Magnet body of a spring-applied holding brake: it holds coil and springs, and pulls a steel armature across 0.15 mm.
- Datum: shaft axis and the mounting face, z toward the armature.
- Mount: pilot 23.95 across, 2.5 high; M4 threads at radius 39, at 90, 210 and 330 degrees; a 4 mm dowel at 195 degrees stops rotation.
- Shaft: 19.4, turning.
- Coil: ring 49.2 to 70.8 across, 18.5 high; its two leads leave radially at 111.5 degrees, 8.5 above the mounting face, in a silicone sleeve of 3 bore and 4.2 outside.
- Six springs, 8 outside, 19.15 long when fitted with the brake closed, 136 N each, pushing the armature away.
- Armature guides: 4 mm dowels at radius 39, at 15 and 195 degrees.
- Armature: 85 across, 5.8 thick, with six round-bottomed notches 7.6 wide at radius 39, at 30 degrees and every 60 from there. They clear the mounting screws' heads and the end plate's spacers, both 7 across.
- End plate: M4 screws at radius 39, at 30, 150 and 270 degrees.
- Room: 90 across. Up to 120 °C.
- 4,000 a year.

The body is the magnet's iron path, so it must be soft, low-carbon steel; 11SMnPb30 also cuts freely, and this is mostly turning. It is a pot 85 mm across and 25 mm long, with a 24 mm bore for the pilot.

The coil's groove is 19 mm deep, which leaves a 6 mm floor for the flux. The springs go into the inner pole: six 8.5 mm pockets at 18.5 mm radius, as deep as the groove. With the 0.15 mm gap that gives their fitted 19.15 mm.

The outer pole is 7 mm wide and takes everything at radius 39. Mounting holes are 4.5 mm and leave 1.25 mm on each side. They need no counterbore: the screws' heads, 4 mm high, stand on the pole in the armature's notches. The dowel holes are reamed right through, so one bore serves both the armature's guide and the dowel in the mount.

The poles are ground in one plane, since the air gap is measured from them. A 4 mm hole through the rim lets the leads out in their sleeve, which keeps them off its edges, and zinc protects the rest.

The model, in build123d:

```python
"""Brake body."""

from math import cos, radians, sin, tan
from build123d import *

LEAD = 0.5  # lead-in chamfers
BRAKE_D = 85
BRAKE_L = 25
BRAKE_BORE = 24
GROOVE_R = (24.5, 35.5)
GROOVE_DEPTH = 19
BRAKE_BOLT_R, MOUNT_START, SPACER_START, SEAT_START = 39, 90, 30, 0
DOWEL_D = 4
DOWEL_START = 15
DOWEL_FIT = 0.02
SPRINGS = 6
SPRING_R = 18.5
SPRING_POCKET = 8.5
BRAKE_LEAD_Z = 8.5
BRAKE_LEAD_ANGLE = 111.5
BRAKE_LEAD_HOLE = 4
PITCH = {3: 0.5, 4: 0.7, 5: 0.8, 8: 1.25}
TAP_DRILL = {3: 2.5, 4: 3.3, 5: 4.2, 8: 6.8}
CLEARANCE = {3: 3.4, 4: 4.5}
DRILL_POINT = 140
DOWN = (Align.CENTER, Align.CENTER, Align.MAX)


def slope(angle):
    return tan(radians(angle))


def polar(r, angle):
    return r * cos(radians(angle)), r * sin(radians(angle))


def circle_of(r, count, start=0):
    return [polar(r, start + 360 * k / count) for k in range(count)]


MOUNTS, SPACERS, SEAT_SCREWS = (circle_of(BRAKE_BOLT_R, 3, start) for start in (MOUNT_START, SPACER_START, SEAT_START))
DOWELS = circle_of(BRAKE_BOLT_R, 2, DOWEL_START)
SPRING_SEATS = circle_of(SPRING_R, SPRINGS)


def section(points, plane=Plane.XZ, rounds=()):
    """A closed outline; rounds lists (index of a corner, radius)."""
    with BuildSketch(plane) as outline:
        with BuildLine():
            Polyline(*points, close=True)
        make_face()
        for index, radius in rounds:
            fillet(outline.vertices().sort_by_distance((*points[index], 0))[0], radius)
    return outline.sketch


def ring_section(bore, outside, height, z=0):
    return section([(bore / 2, z), (outside / 2, z), (outside / 2, z + height), (bore / 2, z + height)])


def drill_depth(size, depth):
    """The full diameter of a tapping hole reaches past its thread."""
    return depth + 1.6 * PITCH[size]


def tapped_hole(size, depth):
    """A blind tapped hole, from z = 0 down."""
    core, deep = TAP_DRILL[size] / 2, drill_depth(size, depth)
    with BuildPart() as hole:
        revolve(section([(0, 0), (size / 2, 0), (size / 2, -depth), (core, -depth), (core, -deep), (0, -deep - core / slope(DRILL_POINT / 2))]), Axis.Z)
    return hole.part


BRAKE_LEAD = polar(BRAKE_D / 2, BRAKE_LEAD_ANGLE)
SPACER_THREAD = 11

bore, rim = BRAKE_BORE / 2, BRAKE_D / 2
with BuildPart() as body:
    revolve(section([(bore + LEAD, 0), (rim - LEAD, 0), (rim, LEAD), (rim, BRAKE_L), (bore, BRAKE_L), (bore, LEAD)]), Axis.Z)
    revolve(ring_section(2 * GROOVE_R[0], 2 * GROOVE_R[1], GROOVE_DEPTH, BRAKE_L - GROOVE_DEPTH), Axis.Z, mode=Mode.SUBTRACT)
    with Locations((0, 0, BRAKE_L)):
        for d, depth, places in ((SPRING_POCKET, GROOVE_DEPTH, SPRING_SEATS), (CLEARANCE[4], BRAKE_L, MOUNTS), (DOWEL_D - DOWEL_FIT, BRAKE_L, DOWELS)):
            with Locations(*places):
                Cylinder(d / 2, depth, align=DOWN, mode=Mode.SUBTRACT)
        with Locations(*SPACERS):
            add(tapped_hole(4, SPACER_THREAD), mode=Mode.SUBTRACT)
    with Locations(Plane((*BRAKE_LEAD, BRAKE_LEAD_Z), z_dir=(*BRAKE_LEAD, 0))):
        Cylinder(BRAKE_LEAD_HOLE / 2, rim - sum(GROOVE_R) / 2, align=DOWN, mode=Mode.SUBTRACT)

result = body.part
```
